A motor drive board in a robot joint has to shed the heat of its power stage into the aluminium end shield of the motor below. This piece bridges the two. Datum: the shield's face at the joint's axis, z toward the board.

Requirements:
- Shield: two M3 threads at x = ±8, y = −42.5 mm, in metal 4 mm thick. Nothing may stick out behind it.
- Board: underside at z = 40 mm, with the power stage over the two threads. A soft pad, 2 mm thick and 5 W/mK, goes between and should be squeezed by about a quarter.
- Room: a steel disc of 38 mm radius on the inner side, the housing at 49.8 mm radius on the outer.
- At most 5 K/W from board to shield.
- 1,200 a year.

A straight bar does this job. I saw it from 25 x 8 mm flat 6061-T6 and face it to height; with 1,200 a year, nothing else on the outside is machined.

The height is 40 less 1.5 mm for the squeezed pad, so 38.5 mm. Centred on the threads, the 8 mm width clears the steel disc by 0.5 mm.

Two M3 x 35 screws run down through the block. Their heads sit in counterbores 7 mm deep, 4 mm below the pad. The 31.5 mm of block under them leaves 3.5 mm of thread in the 4 mm shield, so no tip comes through.

The counterbores cut the pad's contact to 143 mm². The pad then adds 0.0015 / (5 x 0.000143) = 2.1 K/W, and the bar about 1.3 K/W at 167 W/mK. That makes 3.4 K/W before contact losses.

The part in build123d (millimetres):

```python
"""Heat block."""

import math
from dataclasses import dataclass
from build123d import *

PITCH = {3: 0.5, 4: 0.7, 5: 0.8, 6: 1, 8: 1.25, 10: 1.5, 12: 1.75}
CLEAR = {3: 3.4, 4: 4.5, 5: 5.5, 6: 6.6, 8: 9, 10: 11, 12: 14}
COUNTERBORE = {3: 6, 4: 8, 5: 10, 6: 11, 8: 14, 10: 20}
CAN_WALL = 6
SHIELD_T = 4
SHIELD_STEP = 0.5  # its register is so much wider than the stator, and stays free of glue
SHIELD_HUB = 10
ROTOR_OVERHANG = 2
TUBE_COLLAR = 1
NOSE_STAND = 1.5  # the rotor shaft ends this far beyond its nose seal
SHIM_T = 1  # between brake and screen; picked for each joint from 0.3 to 1.7, in steps of 0.05
SCREEN_T = 3
PILLAR = 18
BOARD_T = 1.6
READ_GAP = 1.4  # board to encoder rings; the readers are 0.9 high
TUBE_STAND = 5
TUBE_NOSE = 3.5
HEAT_BLOCK, HEAT_BLOCK_Y, HEAT_SCREW = (25, 8), -42.5, 35  # from the power stage of a heavy board down to the end shield
HEAT_SPOTS = [(side * 8, HEAT_BLOCK_Y) for side in (1, -1)]
HEAT_GRIP = HEAT_SCREW - SHIELD_T + 0.5
PAD_ROOM = 1.5


@dataclass(frozen=True)
class Board:
    name: str
    d: float
    bore: float
    notches: tuple  # cable ways past it: angle, inner radius, width


HEAVY_BOARD = Board("Heavy drive board", 96, 19.5, ((0, 36, 14), (180, 38, 18)))


@dataclass(frozen=True)
class WaveSpring:
    """Stock preload washer for a bearing's bore, with three waves."""
    outside: float
    inside: float
    sheet: float
    free: float
    fitted: float
    newtons: float


@dataclass(frozen=True)
class Shafting:
    """What sits along a rotor shaft."""
    name: str
    bearing: str
    journal: float
    bearing_d: float
    seal_d: float
    drive_d: float  # seats of the wave generator and the brake disc
    flats: float
    groove: tuple  # DIN 471: diameter, clip thickness
    journal_groove: tuple  # the same, at the front bearing
    nose: float
    nose_tip: float  # small end of its cone
    nose_seal: tuple  # outside, width
    bore: float
    tube: tuple  # outside, inside
    tube_end: tuple  # diameter of both ends, length of the seat in the flange
    tube_bearing: tuple  # number, outside
    brake: tuple  # diameter, length, bolt circle
    brake_screw: int  # length
    board: Board
    spring: WaveSpring
    grams: dict


HEAVY = Shafting("Heavy", "6806", 30, 42, 37, 28, 26, (26.6, 1.5), (28.6, 1.5), 25, 22.5, (32, 4), 21, (20, 16), (18, 9), ("6704", 27), (70, 18, 64), 28, HEAVY_BOARD,
                 WaveSpring(41.6, 35, 0.5, 4, 2, 75), dict(bearing=25, tube_bearing=6, brake=340, disc=30, ring=21, spring=1.6, clip=3.2))


@dataclass(frozen=True, eq=False)
class Drive:
    """One size of joint drive: hat-type strain wave unit and frameless motor."""
    name: str
    shaft: Shafting
    size: int
    flange_d: float
    pcd: float
    m: int
    screws: tuple  # lengths: through the outer ring, into the circular spline
    ring_l: float  # outer ring with the flexspline's brim
    length: float
    spline_d: float
    out_pcd: float
    out_start: float  # angle of the first of the circular spline's sixteen threads
    flex_d: float
    wave_w: float
    key: tuple  # DIN 6885 A, in a size that the hollow shaft's wall takes: width and height, length
    keyways: tuple  # their depths in the shaft and in the wave generator
    o_rings: tuple  # bore at the brim, bore at the circular spline, cord
    out_t: float  # output flange
    seat_bore: float  # the housing's bulkhead
    seat_t: float
    lead_notch: tuple  # in it, for the stator's leads and their plug: width, outer radius; the large bore has room without one
    stator_d: float
    stack: float
    winding: float  # height of an end winding
    gap_d: float
    rotor_bore: float
    rotor_seat: float  # on the shaft; a hub makes up the rest
    stack_z: float
    can_end: float
    motor_nm: float
    amps: float  # the drive's limit without end
    rated: float
    peak: float
    brake: tuple  # name, N m, watts
    grams: dict

    wave_z = property(lambda d: 3 - d.length)
    key_seat = property(lambda d: Plane((0, d.shaft.drive_d / 2 - d.keyways[0], d.wave_z + d.wave_w / 2), x_dir=(0, 0, 1), z_dir=(0, 1, 0)))
    bearing_z = property(lambda d: d.back - SHIELD_HUB)
    back = property(lambda d: d.can_end + SHIELD_T)
    rotor_z = property(lambda d: (d.stack_z - ROTOR_OVERHANG, d.stack_z + d.stack + ROTOR_OVERHANG))
    shim_z = property(lambda d: d.back + d.shaft.brake[1])
    screen_z = property(lambda d: d.shim_z + SHIM_T)
    board_z = property(lambda d: d.screen_z + SCREEN_T + PILLAR)
    ring_z = property(lambda d: d.board_z - READ_GAP)
    seal_z = property(lambda d: -d.length - 1 - d.shaft.nose_seal[1])
    nose_z = property(lambda d: d.seal_z - NOSE_STAND)
    face = property(lambda d: -d.length - d.out_t)
    collar_z = property(lambda d: d.nose_z - 1 - TUBE_COLLAR)
    boss_z = property(lambda d: d.collar_z - d.shaft.tube_end[1])
    tube_z = property(lambda d: (d.boss_z - TUBE_NOSE, d.board_z + BOARD_T + TUBE_STAND))
    spline_taps = property(lambda d: polar(d.out_pcd, [d.out_start + 22.5 * k for k in range(16)]))
    can_d = property(lambda d: d.stator_d + 2 * CAN_WALL)
    register_d = property(lambda d: d.stator_d + SHIELD_STEP)


LARGE = Drive("Large", HEAVY, size=32, flange_d=142, pcd=132, m=5, screws=(40, 12), ring_l=28, length=42, spline_d=110,
              out_pcd=100, out_start=11.25, flex_d=83, wave_w=14, key=(3, 12), keyways=(1.8, 1.4), o_rings=(118, 87, 1.5), out_t=11, seat_bore=121, seat_t=10, lead_notch=(),
              stator_d=85, stack=23, winding=5.5, gap_d=63, rotor_bore=51, rotor_seat=33, stack_z=11, can_end=44,
              motor_nm=2.4, amps=15, rated=130, peak=265, brake=("Heavy", 3.2, 12), grams=dict(flex=1190, spline=1080, wave=320, key=0.8, stator=464, rotor=191))
UP = (Align.CENTER, Align.CENTER, Align.MIN)
DOWN = (Align.CENTER, Align.CENTER, Align.MAX)


def polar(pcd, angles):
    return [(pcd / 2 * math.cos(math.radians(a)), pcd / 2 * math.sin(math.radians(a))) for a in angles]


def level(z, way=1):
    """The face at z that looks up (1) or down (-1)."""
    return Plane((0, 0, z), x_dir=(1, 0, 0), z_dir=(0, 0, way))


@dataclass(frozen=True)
class Holes:
    """Like holes that go into a face: "drill", "tap", "ream", or "sink" with a flat bottom."""
    kind: str
    d: float
    face: Plane
    spots: list
    depth: float
    blind: bool = False
    point: int = 140  # of the drill
    fine: float = 0  # pitch, if it isn't the coarse one
    edge: float = 0  # chamfer of a mouth that lies open to the hand

    pitch = property(lambda h: h.fine or PITCH.get(h.d, 0))
    core = property(lambda h: h.d - {"tap": h.pitch, "ream": 0.1}.get(h.kind, 0))
    run_on = property(lambda h: {"tap": 1.5 * h.pitch, "ream": 0.6}.get(h.kind, 0))


def drill(*patterns):
    """Cuts the holes from the part that is being built."""
    for holes in patterns:
        with Locations(*[holes.face.location * Pos(*spot) for spot in holes.spots]):
            Cylinder(holes.d / 2, holes.depth, align=DOWN, mode=Mode.SUBTRACT)
            if holes.blind and holes.run_on:
                Cylinder(holes.core / 2, holes.depth + holes.run_on, align=DOWN, mode=Mode.SUBTRACT)
            if holes.edge:
                Cone(holes.d / 2, holes.d / 2 + holes.edge, holes.edge, align=DOWN, mode=Mode.SUBTRACT)


HEAT_BLOCK_H = LARGE.board_z - LARGE.back - PAD_ROOM


def heat_block_holes():
    return [Holes("sink", COUNTERBORE[3], level(HEAT_BLOCK_H), HEAT_SPOTS, HEAT_BLOCK_H - HEAT_GRIP, True), Holes("drill", CLEAR[3], level(HEAT_GRIP), HEAT_SPOTS, HEAT_GRIP)]


with BuildPart() as block:
    with Locations((0, HEAT_BLOCK_Y)):
        Box(*HEAT_BLOCK, HEAT_BLOCK_H, align=UP)
    drill(*heat_block_holes())

result = block.part
```
